When a cleaning robot drives on to its charging station, two of these feed it 24 V at up to 1.25 A. With x measured from the station's axis, negative toward the arriving robot, and heights from the floor, each stands on a plastic seat at 7.5 mm that ends at x = -47.6, between cheeks 7.3 mm apart and 4.7 mm long, with a pilot hole for a 2.2 mm screw at x = -45. The robot's flat pad, 20 mm square, comes to rest with its middle at x = -94 and its underside at 10.5 mm. It slides in horizontally, and a slot 9 mm wide in the platform, from x = -101.5 to -59, leaves the way up free. About 1 N is wanted on the pad, several times a day for years, among dust and drips from a mop. Yearly quantity: 60,000.

I make contact and spring one piece: a leaf of phosphor bronze, which conducts well and keeps its spring, plated with nickel against damp. A progressive die suits 60,000 a year.

The leaf is 0.6 mm thick and 7 mm wide, and a single screw holds it. The cheeks alone don't keep it straight: 0.3 mm of play over their 4.7 mm lets it turn 3.7 degrees, 3.5 mm at its free end, where the slot leaves only 1 mm on each side. So a jig must hold it in line while the screw is driven. From the seat's edge to the pad it is 46 mm long, which gives about 0.42 N/mm. It is bent 3.4 degrees higher than it sits under the robot, 2.5 mm at the contact point, and so presses with 0.42 x 2.5 = 1.05 N. The program draws it pressed down, so the die must bend it up by 6.7 degrees at x = -51, not by the 3.3 drawn; made as drawn, it would hardly press on the pad at all. The stress at the seat is 1.05 x 46/0.42 = 115 MPa, far below what hard bronze bears, so it should not tire.

Beyond the contact point the last 6 mm turn down. The arriving pad meets a slope and pushes the leaf down, instead of striking its end. The bend there has 1.5 mm inside radius, which gives the pad a smooth line to slide on.

The part in CadQuery (millimetres):

```python
"""Station contact, drawn as the robot's pad holds it down. Free, it is bent up by 3.4 degrees more at x = -51."""

import math
import cadquery as cq

SMALL_CLEAR = 2.5
BELLY_Z = 11
PAD_X = 122
PAD_T = 0.5
STATION_X = 216
CONTACT_SCREW_X, CONTACT_Z, CONTACT_T, CONTACT_W = -45, 7.5, 0.6, 7


def bent_strip(path, thickness, radius, width):
    """Strip along a middle line of (x, z) points, with bends of that inside radius."""
    points = [cq.Vector(*p) for p in path]
    legs = [(b - a).normalized() for a, b in zip(points, points[1:])]

    def side(way):
        corners = []
        for k, (point, u, v) in enumerate(zip(points, legs[:1] + legs, legs + legs[-1:])):
            corner = point + cq.Vector(-u.y - v.y, u.x + v.x) * (way * thickness / 2 / (1 + u.dot(v)))
            turn = u.cross(v).z * way
            bend = radius + thickness * (turn < 0) if 0 < k < len(points) - 1 else 0
            corners.append((corner, bend))
        return corners

    corners = side(1) + side(-1)[::-1]
    start = corners[0][0]
    profile = cq.Workplane("XZ", origin=(0, width / 2, 0)).moveTo(start.x, start.y)
    for k, (point, bend) in enumerate(corners[1:], 1):
        if not bend:
            profile = profile.lineTo(point.x, point.y)
            continue
        u = (point - corners[k - 1][0]).normalized()
        v = (corners[k + 1][0] - point).normalized()
        turn = u.getAngle(v)
        leg = bend * math.tan(turn / 2)
        first, last = point - u * leg, point + v * leg
        middle = point + (v - u).normalized() * (bend * (1 / math.cos(turn / 2) - 1))
        profile = profile.lineTo(first.x, first.y).threePointArc((middle.x, middle.y), (last.x, last.y))
    return profile.close().extrude(width)


CONTACT_BEND = 1.5
PAD_Z = BELLY_Z - PAD_T
CONTACT_TIP = PAD_X - STATION_X
CONTACT_PATH = [(x, z + CONTACT_T / 2) for x, z in ((CONTACT_SCREW_X + 5, CONTACT_Z), (CONTACT_SCREW_X - 6, CONTACT_Z), (CONTACT_TIP, PAD_Z - CONTACT_T + 0.11), (CONTACT_TIP - 6, CONTACT_Z - 1))]

screw_hole = cq.Workplane("XY", origin=(CONTACT_SCREW_X, 0, 5)).circle(SMALL_CLEAR / 2).extrude(7)
leaf = bent_strip(CONTACT_PATH, CONTACT_T, CONTACT_BEND, CONTACT_W).cut(screw_hole)

result = leaf
```
